This circuit board is the chassis of a 1.5 N line-following car; 100,000 a year. Datum: middle of the rear edge, x forward, y left.

- Underneath, two gearboxes on tape pads 32 x 17.4, centred at (42, ±19.6).
- Tyres 41 in diameter, axle at x 32.8 and 11.9 below the board, inner faces at y ±37.15.
- On top, a cell tray 31.4 x 57 (x by y) centred at x 44.5, with 3.2 holes 6.5 either side of that.
- M5 skid at (96, 0).
- Two 1.3 mm leads pass down at (14.5, -30.5).
- Photoresistors at (93.4, ±9.7), pins 3.4 apart across; emitters at (100.2, ±9.7), pins 2.54 apart lengthwise.
- Also to place: DIP-8 socket; six-pin switch (rows 5 apart, pitch 2.54); two each of trimmers (pins on a 5 x 5 triangle), three-pin transistors and indicators (pitch 2.54), and capacitors (pitch 2); ten resistors on 7.62.
- Pupils solder it by hand.
- Compartment: 120 x 100.

The board has to carry a car and take leaded parts from beginners, so I use ordinary 1.6 mm FR4, etched, drilled and routed, with plain holes of 0.8 to 1.0 mm for the pins.

The outline follows what hangs on it. The waist is 57 mm wide: as wide as the tray is long, and just enough to cover the gearbox pads, which reach y ±28.3. Behind it a 72 mm wide tab holds the switch and trimmers and passes the tyres with about 1.2 mm to spare. At the front the board widens into two ears for the indicators at y ±31, and a shallow arc closes it at 105 mm, ahead of the emitters.

The skid hole is 5.2 mm for an M5 bolt. The lead hole is 3.2 mm, so two 1.3 mm leads pass side by side. Two 3.2 mm holes match those in the tray. The inner corners are rounded at 2.5 and 6 mm, so a router can cut them and no crack starts there.

The part in build123d (millimetres):

```python
"""Board."""

from build123d import *

BOARD_L, BOARD_W, BOARD_T = 105, 72, 1.6
TAB_L, WAIST_W, TAB_R, WAIST_R = 17, 57, 2.5, 6
EAR_ROOT, EAR_CORNER, EAR_R = 85, (88, 38), 2.8
SKID_X, SKID_HOLE = 96, 5.2
LEAD_HOLE_AT, LEAD_HOLE = (14.5, -30.5), 3.2  # the holder's leads go down through it
PITCH = 2.54  # grid of the leaded parts
SWITCH_X, SWITCH_ROWS = 4.3, 5
CHIP_X = 19.5
TRIMMER_AT, TRIMMER_PINS = (9.7, 21.5), 5
BASE_RESISTOR_X = (70.3, 65.2)
TRANSISTOR_AT = (76, 6.8)
PULL_UP_AT, DIVIDER_AT = (84, 7.1), (88, 7.1)
INDICATOR_RESISTOR_AT, EMITTER_RESISTOR_AT = (88.4, 19.8), (91.7, 19.8)
INDICATOR_AT, CAPACITOR_AT = (90.3, 31), (98.5, 16)
SENSOR_AT, EMITTER_AT = (93.4, 9.7), (100.2, 9.7)
CAPACITOR_PINS, SENSOR_PINS = 2, 3.4
FIXING_X, FIXING_HOLE = 6.5, 3.2
HOLDER_X = 44.5
SIDES = (-1, 1)  # right, left


def both(*points):
    """Each point and its mirror image across the x axis."""
    return [(x, side * y) for x, y in points for side in SIDES]


def row(centre, step, count=2):
    return [(centre[0] + step[0] * (k - (count - 1) / 2), centre[1] + step[1] * (k - (count - 1) / 2)) for k in range(count)]


def board_parts():
    """Each leaded part's drill, and its holes from pin 1 on."""
    left, right = (row((CHIP_X, side * 1.5 * PITCH), (-side * PITCH, 0), 4) for side in (1, -1))
    parts = {
        "SW1": (0.9, [pin for side in (1, -1) for pin in row((SWITCH_X + side * SWITCH_ROWS / 2, 0), (0, PITCH), 3)]),
        "U1": (0.8, left + right),
    }
    for k, side in enumerate(SIDES):
        def at(place):
            return place[0], side * place[1]
        outward, (x, y), half = (0, side * 3 * PITCH), at(TRIMMER_AT), TRIMMER_PINS / 2
        parts |= {
            f"RV{1 + k}": (1, [(x + side * half, y - side * half), (x, y + side * half), (x - side * half, y - side * half)]),
            f"R{3 + k}": (0.8, row(at(PULL_UP_AT), outward)),
            f"R{5 + k}": (0.8, row(at(EMITTER_RESISTOR_AT), outward)),
            f"R{7 + k}": (0.8, row(at(DIVIDER_AT), outward)),
            f"R{9 + k}": (0.8, row((BASE_RESISTOR_X[k], 0), outward)),
            f"R{11 + k}": (0.8, row(at(INDICATOR_RESISTOR_AT), outward)),
            f"R{13 + k}": (0.8, row(at(SENSOR_AT), (0, side * SENSOR_PINS))),
            f"Q{1 + k}": (0.8, row(at(TRANSISTOR_AT), (-PITCH, 0), 3)),
            f"C{1 + k}": (0.8, row(at(CAPACITOR_AT), (CAPACITOR_PINS, 0))),
            f"D{1 + k}": (0.9, row(at(INDICATOR_AT), (0, -side * PITCH))),
            f"D{4 + k}": (0.9, row(at(EMITTER_AT), (-PITCH, 0))),
        }
    return parts


BOARD_PARTS = board_parts()
BOARD_HOLES = [((SKID_X, 0), SKID_HOLE), (LEAD_HOLE_AT, LEAD_HOLE), *[((HOLDER_X + s * FIXING_X, 0), FIXING_HOLE) for s in SIDES]]

half = [(0, BOARD_W / 2), (TAB_L, BOARD_W / 2), (TAB_L, WAIST_W / 2), (EAR_ROOT, WAIST_W / 2), EAR_CORNER]
other = [(x, -y) for x, y in half]
with BuildPart() as board:
    with BuildSketch() as outline:
        with BuildLine():
            Polyline(*other[::-1], *half)
            ThreePointArc(half[-1], (BOARD_L, 0), other[-1])
        make_face()
        for corner, radius in zip(half[2:], (TAB_R, WAIST_R, EAR_R)):
            fillet([outline.vertices().sort_by_distance((*place, 0))[0] for place in both(corner)], radius)
        for place, d in BOARD_HOLES:
            with Locations(place):
                Circle(d / 2, mode=Mode.SUBTRACT)
        for drill, pins in BOARD_PARTS.values():
            with Locations(*pins):
                Circle(drill / 2, mode=Mode.SUBTRACT)
    extrude(amount=BOARD_T)

result = board.part
```
